A relief valve has to be set to 12 MPa on the bench, and this part does it by loading the valve's spring (6.6 mm outside, 9.6 N/mm), which must give 45 N at 14 mm long on an orifice of 3.8 mm². Measured inward from the valve body's outer end, there is an M10 x 1 thread 9.5 mm deep, then a 9 mm bore in which an 8.85 mm poppet slides; the spring bears on the poppet's back, 11.5 mm in when shut, and the part must stop the poppet after 1.5 mm of lift without covering the side vents, which begin at 12 mm. Gas that creeps past the poppet must not collect behind it, the spring force rises to 59 N at full lift, and 5,000 are wanted each year.

With the poppet's back 11.5 mm inside the body, a 14 mm spring must end 2.5 mm outside it. The screw is therefore a hollow cap: the spring stands on its floor, in a 7 mm bore 12.5 mm deep. Its 8.6 mm nose ends 10 mm inside the body. That stops the poppet after 1.5 mm and leaves 2 mm to the vents.

The 2.5 mm under the head keeps it off the body during setting, but it can't all be used: each turn inward also takes 1 mm from the poppet's 1.5 mm of lift, and after a turn and a half the nose would clamp the valve shut. The limit is half a turn in, with 2 mm left under the head. That leaves 1 mm of lift, at which the poppet's 90 degree cone still opens the full 3.8 mm²; a spring that needs more is changed. One turn moves the spring by 1 mm, or 9.6 N, which is 2.5 MPa, so the last adjustment takes only a small part of a turn.

A 2.2 mm hole through the floor lets out gas that passes the poppet's rim. Without it, pressure on the wide back would hold the valve shut.

Brass C360 hexagon, 11 mm across flats, gives the spanner its grip without milling. The wall at the nose is 0.8 mm, ample for the spring's 59 N.

The part in CadQuery (millimetres):

```python
"""Relief screw. Hollow, with the spring on its floor at z = 0, 2.5 mm outside the valve body's end; z points out of the body. It is set on the test bench and locked with sealant."""

import math

import cadquery as cq

SEAT_Z = -13
POCKET_Z = -32
TAIL_GUIDE_T = 2
COLLAR_D = 6.6
COLLAR_L = 3
POPPET_SPRING = dict(wire=1.1, outer=COLLAR_D, active_coils=8, free_length=18.7,  # 45 N at the fitted length, which comes from the regulator's main valve; it has the same spring
                     fitted_length=SEAT_Z - COLLAR_L - POCKET_Z - TAIL_GUIDE_T)
RELIEF_ORIFICE = 2.2
RELIEF_LIFT = 1.5
SETTER_D, SETTER_PITCH, SETTER_AF, SETTER_BORE, SETTER_L, SETTER_HEAD = 10, 1, 11, 7, 9.5, 3
RELIEF_BORE = SETTER_D - SETTER_PITCH
SETTER_DEPTH = POPPET_SPRING["fitted_length"] - RELIEF_LIFT


def section(*corners):
    """Half section about z. A corner is (diameter, z)."""
    return cq.Workplane("XZ").polyline([(d / 2, z) for d, z in corners]).close()


nose, over = RELIEF_BORE - 0.4, SETTER_AF + 2
turned = section((RELIEF_ORIFICE, 0), (SETTER_BORE, 0), (SETTER_BORE, -SETTER_DEPTH), (nose, -SETTER_DEPTH), (nose, -SETTER_L),
                 (SETTER_D, 0.7 - SETTER_L), (SETTER_D, 0), (over, 0), (over, SETTER_HEAD - 0.7), (SETTER_AF - 0.5, SETTER_HEAD),
                 (RELIEF_ORIFICE, SETTER_HEAD)).revolve(360, (0, 0, 0), (0, 1, 0))
screw = (
    cq.Workplane("XY")
    .polygon(6, SETTER_AF / math.cos(math.pi / 6))
    .extrude(SETTER_DEPTH, both=True)
    .intersect(turned)
)

result = screw
```
